- Face plate for the front and the rear of a laboratory bench: it keeps legs and beam square. x from the bench's middle, z from the floor.
- Behind it: legs 30 mm wide at x = ±465, and a beam from z = 858 to 888. Each leg meets the beam with a single screw.
- M6 screws pass through it into rails behind, at x = ±465, z = 93 and 579, and at x = -430, 0 and 430, z = 873.
- A robot stand's M6 bolts pass at x = ±465, z = 245.
- A flat cover panel lies on it from z = 370 to 635, with M4 screws at x = ±465, z = 385 and 620.
- A robot arm reaches in between z = 635 and 858. A deck 886 mm wide and a tray front 884 mm wide stand within the plate's openings. Cables leave at z = 306.
- Levelling nuts below z = 18 stay reachable. Benches repeat every 960 mm.
- Sideways load: 94 N from a robot's drive.
- 280 a year.

Single screws between legs and beam would let the bench lean sideways, so this plate has to hold the corners while leaving the front open. It is laser cut from 6 mm aluminium sheet, then drilled, countersunk, tapped and powder coated.

The plate is 959 mm wide, 1 mm less than the pitch, and reaches from 18 to 888 mm. Two windows 888 mm wide leave 1 mm beside the deck and 2 mm beside the tray. The upper one ends at 858 mm, level with the beam's underside, so the arm loses no height.

Between the windows a 28 mm crossbar ties the legs at 342 to 370 mm, above the cables and below the cover panel. The lower window is open to the floor. Corners of 15 mm radius spread the bending where bars and legs meet.

The M6 heads are countersunk, since the cover panel lies flat over two of them. At 6 mm the plate is thick enough for that and gives the M4 threads 1.5 diameters.

The model, in CadQuery:

```python
"""Face frame."""

import cadquery as cq

PITCH = 960
HEIGHT = 900
WIDTH = PITCH - 1  # leaves a seam between neighbours
BAR = 30
PLATE = 6
TOP_T = 12
FOOT_H = 18
FACE_LEG, WINDOW_R, SILL = 36, 15, (342, 370)
DECK_Z, DECK_T, STATOR = 635, 1, (720, 40)  # stator depth and height
TRAY_Z = 78
LEG_X = (PITCH - BAR) / 2
FRAME_TOP = HEIGHT - TOP_T
BEAM_Z = FRAME_TOP - BAR / 2
LEG_TOP = FRAME_TOP - BAR
SIDE_Z = (TRAY_Z + BAR / 2, DECK_Z - DECK_T - STATOR[1] - BAR / 2)
BEARER_X = (-430, 0, 430)
STAND_BOLT_Z = 245
PANEL_SCREW_Z = (385, 620)
SIDES = (-1, 1)
CLEAR = {6: 6.6}


def patch(width, z, r):
    """A rounded plate of the given width between the limits z."""
    return (
        cq.Workplane("XZ")
        .center(0, sum(z) / 2)
        .rect(width, z[1] - z[0])
        .extrude(-PLATE)
        .edges("|Y")
        .fillet(r)
    )


FRAME_SCREWS = [(s * LEG_X, z) for s in SIDES for z in SIDE_Z] + [(x, BEAM_Z) for x in BEARER_X]
STAND_BOLTS = [(s * LEG_X, STAND_BOLT_Z) for s in SIDES]
PANEL_SCREWS = [(s * LEG_X, z) for s in SIDES for z in PANEL_SCREW_Z]
windows = [(-WINDOW_R, SILL[0]), (SILL[1], LEG_TOP)]

part = patch(WIDTH, (FOOT_H, FRAME_TOP), 2)
for z in windows:
    part = part.cut(patch(PITCH - 2 * FACE_LEG, z, WINDOW_R))

# threads are plain
result = (
    part.copyWorkplane(cq.Workplane("XZ"))
    .pushPoints(FRAME_SCREWS)
    .cskHole(CLEAR[6], round(2.24 * 6, 2), 90)
    .copyWorkplane(cq.Workplane("XZ"))
    .pushPoints(STAND_BOLTS)
    .hole(CLEAR[6])
    .copyWorkplane(cq.Workplane("XZ"))
    .pushPoints(PANEL_SCREWS)
    .hole(4)
)
```
